Under each rotor pod of a toy aircraft an open gear pair runs at up to 37,400 rpm, where grass, grit and fingers can reach it. A cover is needed that a parent can take off with a small screwdriver.

From the rotor axis at the pod's flat underside, x outward:

- Wheel: 17.7 mm across, 0.8 to 2.3 mm below the pod; it can drop 0.1 mm more.
- Its 3.2 mm clip ends 2.6 mm below, its shaft 3.45 mm.
- Pinion at x −10.05: 3.5 mm across, to 3.5 mm below. The 1 mm motor shaft goes on to 4.8 mm.
- Motor's sleeve, on the pinion's axis: 9 mm across, to 0.7 mm below the pod on the side away from the wheel.
- Pod: two 1.8 mm holes at x −8.5, y ±6.1, and a hole for a 1.4 x 5 tapping screw at x −18.8 (head 2.7 x 1.15 mm).
- The pod is 22 mm wide.
- Water must drain.
- Yearly need: 400,000.

The cover carries no load beyond a knock, so a 1.1 mm ABS moulding is enough. Its outline follows the gears: a 10.9 mm radius round the wheel, running into 6.3 mm round the pinion and the motor's sleeve. That leaves at least 0.6 mm beside the wheel's teeth and the sleeve, the least at the pegs.

Only the shafts reach deep, so the floor stays shallow, at 3.8 mm outside, and clears the wheel by 0.3 mm at its lowest. A small nub makes room for the rotor shaft's end, and a cup for the pinion. The motor shaft would still touch the cup's floor, so it ends inside a 2 mm hole, which also drains the cover, but for a drop in the nub.

Two 1.6 mm pegs locate the part, and one screw in a tab at the inner end holds it. The head is sunk, with 1 mm of plastic under it, so 4 mm of screw enters the pod.

Sides taper by 4° and every hollow opens straight up or down, so the tool has just two halves.

The model, in build123d:

```python
"""Gear cover."""

import math
from build123d import *

WALL = 0.9
SLIGHT_DRAFT = 0.7  # on the pegs' roots and the recess for the screw's head
LEAD_IN = 0.3
CLEAR_D = 1.7
HEAD_SEAT_D = 3
GRIP = 1  # plastic under a head: it leaves two diameters of full thread in the boss
PEG_D, PEG_L = 1.6, 1.8
MODULE = 0.3
PINION_TEETH = 9
GEAR_TEETH = 58
CENTRES = MODULE * (PINION_TEETH + GEAR_TEETH) / 2
COVER_R, COVER_TAIL_R, COVER_H, COVER_WALL, COVER_TAPER, COVER_EDGE = 10.9, 6.3, 3.8, 1.1, 4, 1.4
NUB_D, NUB_H, PINION_CUP_D, PINION_CUP_H, DRAIN_D = 5.6, 1.3, 6.8, 1.3, 2
COVER_SCREW_AT, COVER_TAB_W, COVER_TAB_H, COVER_PEG_AT = -18.8, 5.6, 3, (-8.5, 6.1)


def post(x, y, d, start, end, draft=SLIGHT_DRAFT):
    """A boss or core pin that is d across at its end and grows toward its start."""
    length, base = abs(end - start), Plane((x, y, start), z_dir=(0, 0, end - start))
    return Solid.make_cone(d / 2 + length * math.tan(math.radians(draft)), d / 2, length, base) if draft else Solid.make_cylinder(d / 2, length, base)


def cover_outline(inset):
    with BuildSketch() as outline:
        Circle(COVER_R - inset)
        with Locations((-CENTRES, 0)):
            Circle(COVER_TAIL_R - inset)
        slope = math.asin((COVER_R - COVER_TAIL_R) / CENTRES)
        sides = [(x - (r - inset) * math.sin(slope), (r - inset) * math.cos(slope)) for x, r in ((0, COVER_R), (-CENTRES, COVER_TAIL_R))]
        Polygon(*sides, *[(x, -y) for x, y in sides[::-1]], align=None)
    return outline.sketch


def cover_body(inset):
    with BuildPart() as body:
        extrude(cover_outline(inset), amount=inset - COVER_H, dir=(0, 0, 1), taper=COVER_TAPER)
        fillet(body.edges().group_by(Axis.Z)[0], COVER_EDGE - inset)
        add(post(0, 0, NUB_D - 2 * inset, inset - COVER_H, inset - COVER_H - NUB_H, 35))
        add(post(-CENTRES, 0, PINION_CUP_D - 2 * inset, inset - COVER_H, inset - COVER_H - PINION_CUP_H, 35))
    return body.part


with BuildPart() as cover:
    add(cover_body(0))
    with BuildSketch():  # screw tab
        with Locations((COVER_SCREW_AT + COVER_TAB_W / 4, 0)):
            SlotCenterToCenter(COVER_TAB_W / 2, COVER_TAB_W)
    extrude(amount=-COVER_TAB_H, taper=3)
    add(cover_body(COVER_WALL), mode=Mode.SUBTRACT)
    add(post(COVER_SCREW_AT, 0, CLEAR_D, 0, -GRIP, 0), mode=Mode.SUBTRACT)
    add(post(COVER_SCREW_AT, 0, HEAD_SEAT_D, -COVER_H, -GRIP), mode=Mode.SUBTRACT)
    with Locations((-CENTRES, 0, 0)):  # clears the end of the motor's shaft, and drains
        Hole(DRAIN_D / 2)
    for side in (1, -1):
        add(post(COVER_PEG_AT[0], side * COVER_PEG_AT[1], PEG_D + LEAD_IN, WALL / 2 - COVER_H + LEAD_IN, 0))
        add(post(COVER_PEG_AT[0], side * COVER_PEG_AT[1], PEG_D, 0, PEG_L, 0))
    chamfer(cover.edges().group_by(Axis.Z)[-1], LEAD_IN)

result = cover.part
```
